To empty a pool robot, the owner flips open a latch on each flank and lifts the top off the tray, so 100,000 latches are needed a year. Taking the latch's hinge axis as datum, a 3 mm pin runs between fixed ears 141.8 mm apart, and the surrounding frame's face lies 4.9 mm outboard; the frame's opening is 141.6 mm wide, ends 4.9 mm above the axis and flares from 26 mm below it; the top's shell stands 3.2 mm inboard of the axis; the tray's rim is 13.2 mm below and 2.6 mm inboard, and a bead 116 mm long on the tray has its underside 45.2 mm below, from 4.3 to 5.9 mm inboard, with free space behind it to 9.6 mm inboard and up to 43.2 mm below the axis. The latch carries 30 N of tray, or 60 N if its partner fails, must stay shut under that load, open by finger through 90°, and ride over the rim when the top is lowered, in sun and chlorine.

Carrying and catching are separate jobs here. Two stiff hooks, each 30 mm wide and 2.4 mm thick, reach under the bead with 0.5 mm of play. At 60 N their roots see about 7 MPa.

The bead lies some 5.3 mm inboard of the hinge, so 60 N tries to swing the latch open with 60 × 5.3 / 45 = 7 N. A sprung tongue, continuing one hook, holds it with a 1.5 mm barb behind the bead, centred about 26 mm from the tongue's root, at an estimated 17 N. Passing the bead strains the tongue by about 0.8%, which moulded ASA stands many times.

The panel is 2.3 mm thick and widens toward its foot, where the finger pulls. Its top edge is rolled about the hinge at 4.9 mm radius, so it turns without catching the frame. Eyes with 3.2 mm bores sit at both ends. Six thin ramps under the hooks push the hanging latch outward over the tray's rim.

The part in build123d (millimetres):

```python
"""Clip, the latch. x runs along the hinge, +y points outboard and +z up; the hinge axis lies at y = 137.6, z = 80.2."""

import functools
import math
from build123d import *

DRAFT = 1.0
RIB_DRAFT = 0.7
SEAM_Z = 67
SEAM_PLAN = (174, 135, 116, 101)
PANEL_HALF, PANEL_TOP, PANEL_R, PANEL_Y, PANEL_EDGE_Y, PANEL_WALL = 85, 99, 20, 142.5, 137.5, 2.3
CLIP_HALF = 70
CLIP_KNEE_Z = 54
CLIP_FLARE = 82
CLIP_FLARE_Z = 37
CLIP_FOOT_Z = 24
CLIP_TOP = 83.1
CLIP_AXIS_Y = 137.6
CLIP_AXIS_Z = 80.2
CLIP_PIN = 3
CLIP_EAR_R = 2.9
BEAD_Z = 35
BEAD_Y = 131.7
BEAD_T = 1.6
RECESS_Y = 128
HOOK_X, HOOK_T, HOOK_TIP, HOOK_PLAY, RAMP_X, RAMP_T = (26, 56), 2.4, 129.6, 0.5, (28.5, 41.5, 54.5), 1.2
TONGUE_BACK = 137.2
BARB = 1.5
BARB_HALF = 5


def lean(height, angle=DRAFT):
    """How far a drafted face moves over that height."""
    return abs(height) * math.tan(math.radians(angle))


def rod(start, end, d):
    way = Vector(end) - Vector(start)
    return Solid.make_cylinder(d / 2, way.length, Plane(start, z_dir=way))


def brick(x0, x1, y0, y1, z0, z1):
    return Solid.make_box(abs(x1 - x0), abs(y1 - y0), abs(z1 - z0), Plane((min(x0, x1), min(y0, y1), min(z0, z1))))


def pad_outline(x0, x1, y0, y1, z, r=0, inset=0):
    length, width = abs(x1 - x0) - 2 * inset, abs(y1 - y0) - 2 * inset
    with BuildSketch(Plane(((x0 + x1) / 2, (y0 + y1) / 2, z))) as outline:
        RectangleRounded(length, width, max(r - inset, 0.2)) if r else Rectangle(length, width)
    return outline.sketch


def drafted(outline, z0, z1, inset=0, angle=DRAFT):
    """outline(z, inset) at z0, drawn in by its draft toward z1."""
    return Solid.make_loft([outline(z0, inset).face().outer_wire(), outline(z1, inset + lean(z1 - z0, angle)).face().outer_wire()], ruled=True)


def pad(x0, x1, y0, y1, z0, z1, r=0, angle=RIB_DRAFT):
    """A rib, pad or pocket with these sides at z0, drafted toward z1."""
    return drafted(lambda z, inset: pad_outline(x0, x1, y0, y1, z, r, inset), z0, z1, 0, angle)


def both_sides(shape, about=Plane.XZ):
    return [shape, shape.mirror(about)]


@functools.cache
def panel_body(wall=0.0):
    """The form that surround and clip share, on the +y side: a low pillow with bevelled ends and top."""
    steps = [(126 - wall, -0.3), (PANEL_EDGE_Y - wall * 0.6, 0), (PANEL_Y - wall, 9.5 - wall * 0.75)]
    outlines = []
    for y, inset in steps:
        inset += wall
        with BuildSketch(Plane.XZ.offset(-y)) as outline:
            with Locations((0, (PANEL_TOP - 40) / 2)):
                RectangleRounded(2 * (PANEL_HALF - inset), PANEL_TOP + 40 - 2 * inset, PANEL_R - inset)
        outlines.append(outline.sketch)
    with BuildPart() as body:
        loft(outlines, ruled=True)
        fillet(body.faces().sort_by(Axis.Y)[-1].edges(), 10 - wall)
    return body.part.solid()


def clip_outline(top, gap=0.0):
    side = [(CLIP_FLARE - 2 + 9 * gap, CLIP_FOOT_Z - 90 * gap), (CLIP_FLARE + 9 * gap, CLIP_FLARE_Z - 9 * gap), (CLIP_HALF + gap, CLIP_KNEE_Z + gap / 2), (CLIP_HALF + gap, top)]
    with BuildSketch(Plane.XZ.offset(-125)) as outline:
        Polygon(*side, *((-x, z) for x, z in side[::-1]), align=None)
        fillet(outline.vertices().filter_by_position(Axis.Y, CLIP_FOOT_Z - 1, CLIP_KNEE_Z + 1), 5)
    return outline.sketch


def along_hinge(x0, x1, d):
    return rod((x0, CLIP_AXIS_Y, CLIP_AXIS_Z), (x1, CLIP_AXIS_Y, CLIP_AXIS_Z), d)


def hinge_eye(x0, x1):
    """A round-ended lug for the clip's hinge pin, which stands on the back of the panel.."""
    web = pad(x0, x1, CLIP_AXIS_Z - CLIP_EAR_R, CLIP_AXIS_Z + CLIP_EAR_R, -CLIP_AXIS_Y, -PANEL_Y, angle=-RIB_DRAFT).rotate(Axis.X, 90)
    return (web + along_hinge(x0, x1, 2 * CLIP_EAR_R)) & panel_body(PANEL_WALL / 2)


def clip_feature(x0, x1, *side):
    """What stands on the clip's back between x0 and x1: side is its outline in y and z; its flanks are drafted."""
    with BuildPart() as feature:
        with BuildSketch(Plane.YZ.offset(x0 - 1)):
            Polygon(*side, align=None)
        extrude(amount=x1 - x0 + 2)
        add(pad(x0, x1, 0, PANEL_TOP, -RECESS_Y, -PANEL_Y, angle=-RIB_DRAFT).rotate(Axis.X, 90), mode=Mode.INTERSECT)
    return feature.part


roll, root, rim = PANEL_Y - CLIP_AXIS_Y, PANEL_Y - PANEL_WALL + 0.5, SEAM_PLAN[1] + 0.35
top, under, tip = BEAD_Z - HOOK_PLAY, BEAD_Z - HOOK_PLAY - HOOK_T, RECESS_Y + 0.6
with BuildPart() as clip:
    add(panel_body())
    add(panel_body(PANEL_WALL), mode=Mode.SUBTRACT)
    extrude(clip_outline(CLIP_TOP), amount=-20, mode=Mode.INTERSECT)
    # The top edge is rolled about the hinge
    with BuildSketch(Plane.YZ):
        with Locations((CLIP_AXIS_Y + 5, CLIP_AXIS_Z + 5)):
            Rectangle(10, 10)
        with Locations((CLIP_AXIS_Y, CLIP_AXIS_Z)):
            Circle(roll, mode=Mode.SUBTRACT)
    extrude(amount=CLIP_HALF + 1, both=True, mode=Mode.SUBTRACT)
    add(both_sides(hinge_eye(CLIP_HALF - 7, CLIP_HALF - 0.1), Plane.YZ))
    add(both_sides(along_hinge(CLIP_HALF - 8, CLIP_HALF, CLIP_PIN + 0.2), Plane.YZ), mode=Mode.SUBTRACT)
    # Two stiff hooks carry the tray. The ramps under them swing the hanging clip out over the tray's rim; their ribs stop it at the shell
    hook = [(root, under - 0.1), (root, top + 0.1), (HOOK_TIP + 1.4, top), (HOOK_TIP, top - 0.6), (HOOK_TIP, top - 1.1), (HOOK_TIP + 1.4, under)]
    ramp = [(root, CLIP_FOOT_Z + 0.2), (root, SEAM_Z + 9), (rim, SEAM_Z + 4), (rim, top - 0.3), (HOOK_TIP + 0.2, top - 1.2), (root - 1.5, CLIP_FOOT_Z + 0.25)]
    add([clip_feature(*HOOK_X, *hook), *(clip_feature(k * x - RAMP_T / 2, k * x + RAMP_T / 2, *ramp) for x in RAMP_X for k in (1, -1))])
    # One hook runs on as a tongue, clear of the panel; it lies against the tray's bead, and its barb keeps the clip shut with 17 N
    add(clip_feature(-HOOK_X[1], BARB_HALF + 1, *hook) - brick(-HOOK_X[0], HOOK_X[0], TONGUE_BACK, PANEL_Y, CLIP_FOOT_Z, SEAM_Z))
    add([clip_feature(-BARB_HALF, BARB_HALF, (BEAD_Y + BEAD_T + 1.5, top - 0.5), (BEAD_Y + BEAD_T + 0.3, BEAD_Z), (BEAD_Y, BEAD_Z), (BEAD_Y - 1, BEAD_Z + BARB), (BEAD_Y - 1.3, BEAD_Z + BARB),
                      (tip, BEAD_Z), (tip, top + 0.1), (HOOK_TIP + 0.6, under + 1), (BEAD_Y, under + 1)),
         clip_feature(-RAMP_X[0], BARB_HALF + 3, (root, under - 1), (root, CLIP_AXIS_Z), (root - 0.6, CLIP_AXIS_Z), (root - 1.1, under - 1))])

result = clip.part
```
